- Where it sits: upright on the side edge of a mould platen. The edge is a flat steel plate that reaches from 60 to 240 mm behind the mould face.
- What it does: shares cooling water among four mould circuits and gathers the four returns.
- Supply: a G1 thread at the lower end, pointing down.
- Return: a steel pipe, 33.7 x 3.2 mm, rises from the upper end on the same vertical axis.
- Circuits: eight hand-operated cocks with G1/2 threads 14 mm long, 30 mm across flats, with hose tails and levers that stand 35 mm above their axes. They face away from the platen, in one vertical row, feeds below and returns above.
- Supply and return must not mix inside.
- Water at 10 to 20 °C. The platen travels with every cycle, so hoses tug at the cocks.
- Annual need: 80.

Eight cocks, one inlet and one return pipe can share a single drilled bar, with no pipework between them.

The bar is S235, 70 x 50 mm and 630 mm long, to which the return pipe can be welded directly. It is sawn, then drilled and tapped on the mill.

A 20 mm gallery enters from each end and stops after 290 mm. Between the two drill points 38 mm of solid steel remains, which separates supply from return without a plug. The lower gallery meets four G1/2 ports and the upper one the other four.

The ports are 75 mm apart, which leaves over 20 mm for fingers between each lever and the next cock.

The G1 thread sets the section. In 50 mm of depth it keeps 8 mm of wall at front and back. The 70 mm width makes room beside it for an M8 fixing screw, with nearly 5 mm between hole and thread. The second screw sits at the opposite corner, so the two hold the bar against twisting.

The model, in OpenSCAD:

```openscad
// Water manifold. The lower gallery feeds four cocks; the upper one gathers the return from the other four.

$fn = 96;
eps = 0.01;

CLEAR_M8 = 9;
G_HALF = [20.96, 1.814];  // diameter, pitch
G_ONE = [33.25, 2.309];
PORT_RUN_OUT = 5;
WATER_BAR = [70, 50, 630];
WATER_SCREWS = [[-26, -295], [26, 295]];  // x, z
WATER_GALLERY = [20, 290];  // diameter, length
COCKS = 8;
COCK_PITCH = 75;

wide = WATER_BAR[0];
deep = WATER_BAR[1];
high = WATER_BAR[2];

function tap_drill(d, pitch) = round((d - pitch) * 20) / 20;

// A bore that goes up from z = 0 and opens the face there.
module bore(d, depth) {
    translate([0, 0, -eps])
        cylinder(d = d, h = depth + eps);
}

// A pipe thread (diameter, pitch) that goes so deep from a face, and the tap drill's run-out behind it.
module port(size, depth) {
    bore(size[0], depth);
    bore(tap_drill(size[0], size[1]), depth + PORT_RUN_OUT);
}

// A long bore with a drill point at its end.
module gallery(d, long) {
    rotate_extrude()
        polygon([[0, -eps], [d / 2, -eps], [d / 2, long], [0, long + 0.3 * d]]);
}

difference() {
    translate([-wide / 2, -deep, -high / 2])
        cube(WATER_BAR);

    for (m = [0, 1])
        mirror([0, 0, m])
            translate([0, -deep / 2, -high / 2])
                gallery(WATER_GALLERY[0], WATER_GALLERY[1]);

    // G1 inlet
    translate([0, -deep / 2, -high / 2])
        port(G_ONE, 20);

    // G1/2 ports
    for (i = [0 : COCKS - 1])
        translate([0, -deep, (i - (COCKS - 1) / 2) * COCK_PITCH])
            rotate([-90, 0, 0])
                port(G_HALF, 16);

    for (p = WATER_SCREWS)
        translate([p[0], -deep, p[1]])
            rotate([-90, 0, 0])
                bore(CLEAR_M8, deep + eps);
}
```
